- A cylinder tube through whose wall magnets on a piston pull magnets outside. It must not disturb the field.
- Piston seals: for a 1.5 in (38.1 mm) bore. The inner pole rings are 37.1 mm in diameter, the outer ones have a 40.69 mm bore, and neither may touch the tube.
- Outside, two plastic bearings with a 39.84 mm bore and two wipers slide along it at up to 500 mm/s.
- End seats: 39.8 mm diameter, floors 411.5 mm apart. The ends should be nipped between the floors.
- An O-ring in each seat has a fitted bore of 39.0 mm and must slide over the tube's end.
- Air pressure: 6.9 bar. Quantity: 600 a year.

The wall must be non-magnetic and thin, since it is part of the magnetic gap. Drawn 304 cylinder tube, 39.69 mm outside, has a 0.79 mm wall and comes with its bore finished. Hoop stress is 0.69 x 19.05 / 0.79 = 17 MPa. Each pole ring then clears it by 0.5 mm. I saw it, face it, chamfer it and polish the outside for bearings and wipers.

It is 411.58 mm long, 0.08 mm more than the room between the seat floors, so the blocks nip it. Rigid blocks would press it with 3.6 kN, or about 120 MPa on the chamfered end faces, which are 0.24 mm wide; 304 bears that.

Each end has a 15° ramp outside, 1.7 mm long. Its nose is 38.8 mm across, smaller than the O-ring's 39.0 mm, so the ring rides up instead of being cut. Inside, a small chamfer only takes off the edge.

The model, in CadQuery:

```python
"""Tube."""

import cadquery as cq

INCH = 25.4
STROKE = 11 * INCH
BORE = 1.5 * INCH
LENGTH = 6.5 * INCH + STROKE
BLOCK_T = 24
SPAN = LENGTH - 2 * BLOCK_T
TUBE_D = (1 + 9 / 16) * INCH  # cylinder tube, sold with a finished bore
TUBE_SEAT_DEPTH = 7.5
TUBE_NIP = 0.04  # at each end: the shaft screws clamp the tube with about 2 kN before the blocks seat on the shafts
TUBE_L = SPAN + 2 * (TUBE_SEAT_DEPTH + TUBE_NIP)
TUBE_LEAD, TUBE_LEAD_L = 0.45, 1.7  # a 15 degree ramp whose nose is smaller than the fitted O-ring's bore
BORE_LEAD, BORE_LEAD_L = 0.1, 0.4  # takes the edge off for the piston seals, which come through a fitting sleeve

inner, outer, end = BORE / 2, TUBE_D / 2, TUBE_L / 2
tube = (
    cq.Workplane("XZ")
    .polyline([
        (outer, -end + TUBE_LEAD_L),
        (outer, end - TUBE_LEAD_L),
        (outer - TUBE_LEAD, end),
        (inner + BORE_LEAD, end),
        (inner, end - BORE_LEAD_L),
        (inner, -end + BORE_LEAD_L),
        (inner + BORE_LEAD, -end),
        (outer - TUBE_LEAD, -end),
    ])
    .close()
    .revolve(360, (0, 0), (0, 1))
)

result = tube
```
